Pressing this round key starts a measurement on a handheld instrument. Heights are from the circuit board's upper face, in mm.

- The board has a flat gold contact on the key's axis. A conductive pill, 3 in diameter and 0.5 thick, is carried by the key and bridges it.
- The cover's inner face is at 4.6 and its outer face at 7; the key passes through a hole 15 in diameter.
- The visible key is about 14.5 across and stands 1 to 2 above the cover.
- Neighbouring keys leave a circle of 18.7 on the board.
- Press force 2 to 3 N, with a clear movement and return by itself.
- Dust and oil from fingers must not reach the contact.
- 2,000 a year.

One piece of silicone can be key, return spring and seal, so I mould it over the pill.

A rim 18.3 mm across and 0.9 thick stands on the board. It is 4.75 mm tall in a 4.6 mm gap, so the cover squeezes it by 0.15 and keeps dust out. From the rim a web slopes up at 45° to the key. It is about 0.5 mm thick, which in a 30 Shore A grade should give about 3 N; that is to be tested on first mouldings.

The pill sits in a short boss, 0.2 mm proud and 0.7 mm above the board, and that is the travel. Two vents, 1.5 mm wide and 0.4 high, pass through the rim at the board, so trapped air doesn't stiffen the stroke.

The key itself is 14.5 mm across, which leaves 0.25 mm to the hole, and stands 1.5 mm above the cover with a rounded edge. The underside is open, so it lifts off the mould's core.

The model, in build123d:

```python
"""Start key."""

from build123d import *

WIDTH = 63.5
HEIGHT = 46
COVER_WALL = 2.4
CEILING = HEIGHT - COVER_WALL
START_D = 14.5
KEY_PROUD = 1.5
KEY_WEB, KEY_RIM, KEY_TRAVEL, KEY_VENT, PILL_D, PILL_T, PILL_PROUD = 1, 0.9, 0.7, 0.4, 3, 0.5, 0.2
KEY_SKIN, KEY_SQUEEZE = 0.72, 0.15  # a 0.5 web at 45 degrees in 30 Shore A gives about 3 N
BOARD_TOP = 39
STAND = (Align.CENTER, Align.CENTER, Align.MIN)


def block(x0, x1, y0, y1, z0, z1, mode=Mode.ADD):
    with Locations(((x0 + x1) / 2, (y0 + y1) / 2, (z0 + z1) / 2)):
        Box(abs(x1 - x0), abs(y1 - y0), abs(z1 - z0), mode=mode)


def holes(d, depth, places, way=(0, 0, -1)):
    with Locations(*[Plane(place, z_dir=way) for place in places]):
        Cylinder(d / 2, depth, align=STAND, mode=Mode.SUBTRACT)


def bosses(d0, d1, z0, z1, places, mode=Mode.ADD):
    with Locations(*[(x, y, z0) for x, y in places]):
        Cone(d0 / 2, d1 / 2, z1 - z0, align=STAND, mode=mode)


def round_key(more):
    Circle(START_D / 2 + more)


shape = round_key
foot = round_key
places = [(0, 0)]

web_z = 1.9
with BuildPart() as mat:
    with BuildSketch():
        foot(KEY_WEB + KEY_RIM)
    extrude(amount=CEILING - BOARD_TOP + KEY_SQUEEZE)
    with BuildSketch():
        shape(KEY_WEB)
    extrude(amount=CEILING - BOARD_TOP + KEY_SQUEEZE, mode=Mode.SUBTRACT)
    for z, high, taper, mode in ((web_z - KEY_SKIN, KEY_SKIN, 0, Mode.ADD), (web_z, KEY_WEB, 45, Mode.ADD),
                                 (web_z - KEY_SKIN, KEY_WEB, 45, Mode.SUBTRACT)):
        with BuildSketch(Plane.XY.offset(z)):
            shape(KEY_WEB)
        extrude(amount=high, taper=taper, mode=mode)
    with BuildSketch(Plane.XY.offset(web_z + KEY_WEB)):
        shape(0)
    extrude(amount=HEIGHT + KEY_PROUD - BOARD_TOP - web_z - KEY_WEB)
    fillet(mat.edges().group_by(Axis.Z)[-1], 0.6)
    bosses(PILL_D + 1.2, PILL_D + 1.6, KEY_TRAVEL + PILL_PROUD, web_z + 0.5, places)
    holes(PILL_D, PILL_T, [(x, y, KEY_TRAVEL + PILL_T) for x, y in places])
    for y in {y for _, y in places}:  # air vents
        block(-WIDTH, WIDTH, y - 0.75, y + 0.75, 0, KEY_VENT, Mode.SUBTRACT)

result = mat.part
```
